Marshals want to see a quadcopter's motors at dusk, so each has a ring of small lights round its foot. This part covers them and lets the light out sideways. 20,000 a year.

Heights are from the arm's top face, on which the motor's foot stands.

- Foot: 20.2 mm across up to 1.3 mm, then a flange 21.2 mm across up to 3 mm. The foot must bear on the arm undisturbed.
- Light board: 24.6 mm across, from 3 to 3.8 mm, with its lights facing down.
- The spinning bell, 28 mm across, begins at 5 mm.
- Three 1.6 mm leads leave side by side on one side, from 1.2 to 2.8 mm up, through a slot 6 mm wide that runs the full height of foot and flange.

It must not turn or come loose in vibration, and takes knocks from grass and gates. There is no room for screws.

Light and knocks together point to translucent red polycarbonate, moulded as a shallow cup.

It needs no fastener. Its floor has a 20.4 mm hole that passes the foot but not the 21.2 mm flange, so the motor traps it against the arm. The floor is 1.1 mm thick in a 1.3 mm space: the 0.2 mm of play means the motor always seats on its foot. A tongue 5.6 mm wide enters the lead slot and stops the cup turning, and a 6.4 mm notch in the wall above it lets the leads out.

The wall is 3.8 mm high, which leaves 1.2 mm under the bell. It is 27.6 mm across outside and clears the light board by 0.2 mm. Some seventy ribs, 0.2 mm deep, scatter the light. They lean in by one degree to leave the mould, and are left off at the gate.

The part in CadQuery (millimetres):

```python
"""Light cover. A ribbed cup; its floor is caught between the motor's flange and the arm, and keyed in the lead slot."""

import math
import cadquery as cq

FOOT_D = 20.2
FOOT_H = 1.3
LEAD_SLOT_W = 6
COVER_D, COVER_H, COVER_RIBS, RIB_H = 27.6, 3.8, 72, 0.2
COVER_BORE, COVER_NOTCH, COVER_FLOOR = 25, 6.4, FOOT_H - 0.2  # the motor seats on its foot, never on the cover


def both_sides(half):
    """Corners of one side, and their mirror images across x = 0."""
    return half + [(-x, y) for x, y in half[::-1] if x]


def ribs(radius):
    steps = [(radius - RIB_H * (k % 2), k * math.pi / COVER_RIBS) for k in range(2 * COVER_RIBS) if abs(k - COVER_RIBS) != 1]  # plain at the gate
    return [(r * math.cos(a), r * math.sin(a)) for r, a in steps]


lean = COVER_H * math.tan(math.radians(1))
cover = (
    cq.Workplane("XY")
    .polyline(ribs(COVER_D / 2)).close()
    .workplane(offset=COVER_H)
    .polyline(ribs(COVER_D / 2 - lean)).close()
    .loft(ruled=True)
)
bore = cq.Solid.makeCone(COVER_BORE / 2 - lean, COVER_BORE / 2, COVER_H - COVER_FLOOR, pnt=cq.Vector(0, 0, COVER_FLOOR))
key = (
    cq.Workplane("XY", origin=(-FOOT_D / 2, 0, 0))
    .rect(3, LEAD_SLOT_W - 0.4)
    .extrude(COVER_FLOOR)
    .edges("|Z").fillet(0.5)
)
foot = cq.Workplane("XY").circle(FOOT_D / 2 + 0.1).extrude(COVER_FLOOR).cut(key)
notch = (
    cq.Workplane("YZ", origin=(-FOOT_D / 2, 0, 0))
    .polyline(both_sides([(COVER_NOTCH / 2, COVER_FLOOR), (COVER_NOTCH / 2 + 0.2, COVER_H + 1)])).close()
    .extrude(-COVER_D / 4)
    .edges("|X").edges("<Z").fillet(0.5)
)

result = cover.cut(cq.Workplane(obj=bore)).cut(foot).cut(notch)
```
